This block ends a carriage's travel on a steel beam, and also anchors its drive belt. Axes: x from the block's front face toward the carriage, y across from the beam's middle, z up from the rail seats. The beam's top is at z = -6 and free between y = -64 and 64. Its wall is 6 mm, may be drilled, and can be reached from inside.

At the end of normal travel the carriage's flat edge, z = 40 to 70, stands at x = 60. From there a bought shock absorber, M25 x 1.5, 110 mm long with a 10 mm rod, must take 103 J in 25 mm.

The belt's clamp ends at x = -43 and fills y = 23 to 51, z = -3 to 47. Two M6 screws along x, at y = 34.3 and z = 13 and 31, must tension it. The belt pulls up to 1.9 kN. Quantity: 300 a year.

Stopping 103 J in 25 mm takes 4.1 kN on average. That force tips the block, so the absorber sits as low as the carriage's edge allows: at z = 46 its 10 mm rod still meets the edge fully. It lies at y = -20, beside the belt.

The block is S235, sawn from flat bar, with one step milled. It is 60 mm long, which gives the M25 thread a long hold. The step leaves y above 20 open for the belt's clamp, and a 14 mm ear remains behind it. The clamp has 3 mm to move before it touches the ear. The belt bends the ear at its root with 1,900 × 14.3 / (74 × 14² / 6) = 11 MPa.

Four M8 screws pass down through the whole height into a nut bar inside the beam. The tipping moment of 4.1 kN × 52 mm pulls about 1.7 kN on each front screw. Zinc plating keeps the threads clean.

The model, in CadQuery:

```python
"""Stop block."""

import cadquery as cq

CLEAR = {6: 6.6, 8: 9}
PAD = 6
GUIDE_TOTAL = 40
COLLAR = 16  # the belt drive's reducer; only its collar counts here, for the belt's height
BELT_WIDTH = 30
DRIVE_WALL = 15  # plate between a reducer and its pulley
TENSION_SPAN = 9
TENSION_Y = -0.7
ABSORBER = 25
TRAVERSE_DRIVE = (-50, 35)  # x of the pulley, y of the belt
STOP_THICK, STOP_EAR, STOP_Y, STOP_CROWN = 60, 14, (-50, 20, 52), 22  # block, and the ear for the belt's tension screws
STOP_SCREWS = [(x, y) for x in (9, 36) for y in (-41, 11)]
ABSORBER_Y, ABSORBER_Z = -20, 46

# From the face of a drive's plate to the middle of its belt.
belt_middle = COLLAR - DRIVE_WALL + 2 + BELT_WIDTH / 2

(near, step, far), back, ear = STOP_Y, -STOP_THICK, STOP_EAR - STOP_THICK
top = ABSORBER_Z + STOP_CROWN
belt_y, belt_z = TRAVERSE_DRIVE[1] + TENSION_Y, GUIDE_TOTAL - belt_middle

result = (
    cq.Workplane("XY", origin=(0, 0, -PAD))
    .polyline([(0, near), (back, near), (back, far), (ear, far), (ear, step), (0, step)])
    .close()
    .extrude(top + PAD)
    .copyWorkplane(cq.Workplane("XY", origin=(0, 0, top)))
    .pushPoints([(-x, y) for x, y in STOP_SCREWS])
    .hole(CLEAR[8])
    .copyWorkplane(cq.Workplane("YZ"))
    .pushPoints([(ABSORBER_Y, ABSORBER_Z)])
    .hole(ABSORBER)
    .copyWorkplane(cq.Workplane("YZ", origin=(ear, 0, 0)))
    .pushPoints([(belt_y, belt_z - TENSION_SPAN), (belt_y, belt_z + TENSION_SPAN)])
    .hole(CLEAR[6])
)
```
